- Job: end the travel of a robot's waist or shoulder when the control fails. One post serves the waist and two the shoulder.
- Datum: the machined seat on an iron casting. A Ø24 H7 socket goes 36 mm down from it, with an M8 thread, 19 mm deep, in its floor.
- A polyurethane sleeve, Ø36 outside, Ø24 inside and 58 mm long, slides over the free part and must stay on when struck.
- Shoulder load: 10.8 kN sideways, centred 33 mm above the seat.
- Waist load: 3.7 kN, centred 50 mm above the seat.
- It must bear these without yielding. After a full-speed run it may be bent, and is then replaced from the free end.
- At the waist a fixed face passes 63 mm from the seat.
- 2,400 a year, in a dusty weld shop.

The shoulder decides the section: 10.8 kN × 33 mm = 356 N m at the seat. A Ø23.96 post with a Ø9 bore has a section modulus of 1,323 mm³, so it sees 269 MPa. S355 holds that, and it bends rather than snaps in an overrun.

It is turned from bar in one piece, 96 mm long. The lower 36 mm fill the socket, which takes the side load; a long M8 screw through the bore only keeps the post in. That screw is reached from the free end.

A Ø30 collar, 2 mm thick, holds the 58 mm sleeve on. That makes the free length 60 mm and leaves 3 mm to the passing face. A screw head on top would strike it, so the head sits in a Ø14 counterbore 8.5 mm deep. A 1 mm chamfer leads the post into its socket.

The model, in FreeCAD:

```python
"""Stop post. Its socket takes the load, and the screw only keeps it in. It bears its drive's peak torque without yielding. In a run at full
speed and load it bends at about 900 N m and is then replaced: by 28 degrees at the waist (430 J) and 16 at the shoulder."""

import FreeCAD as App
import Part
from FreeCAD import Vector

LEAD_IN = 0.5  # chamfer on the collar's edge
POST_D, POST_IN, POST_L = 24, 36, 60  # across, in the socket, free
POST_COLLAR = (30, 2)
POST_BORE = 8.5
CLEARANCE = {3: 3.4, 4: 4.5, 5: 5.5, 6: 6.6, 8: 9, 10: 11, 16: 18}


def turned(profile):
    """Revolves corners (r, z) about the z axis."""
    points = [Vector(r, 0, z) for r, z in profile]
    face = Part.Face(Part.makePolygon(points + points[:1]))
    return face.revolve(Vector(0, 0, 0), Vector(0, 0, 1), 360)


POST_R, POST_NECK, POST_SEAT = POST_D / 2 - 0.02, POST_L - POST_COLLAR[1], POST_L - POST_BORE


def post_outside(deep):
    collar = POST_COLLAR[0] / 2
    return [(POST_R - 1, -deep), (POST_R, 1 - deep), (POST_R, POST_NECK), (collar, POST_NECK), (collar, POST_L - LEAD_IN), (collar - LEAD_IN, POST_L)]


def post_inside(deep):
    return [(7, POST_L), (7, POST_SEAT), (CLEARANCE[8] / 2, POST_SEAT), (CLEARANCE[8] / 2, -deep)]


post = turned(post_outside(POST_IN) + post_inside(POST_IN))

result = post
Part.show(result)
```
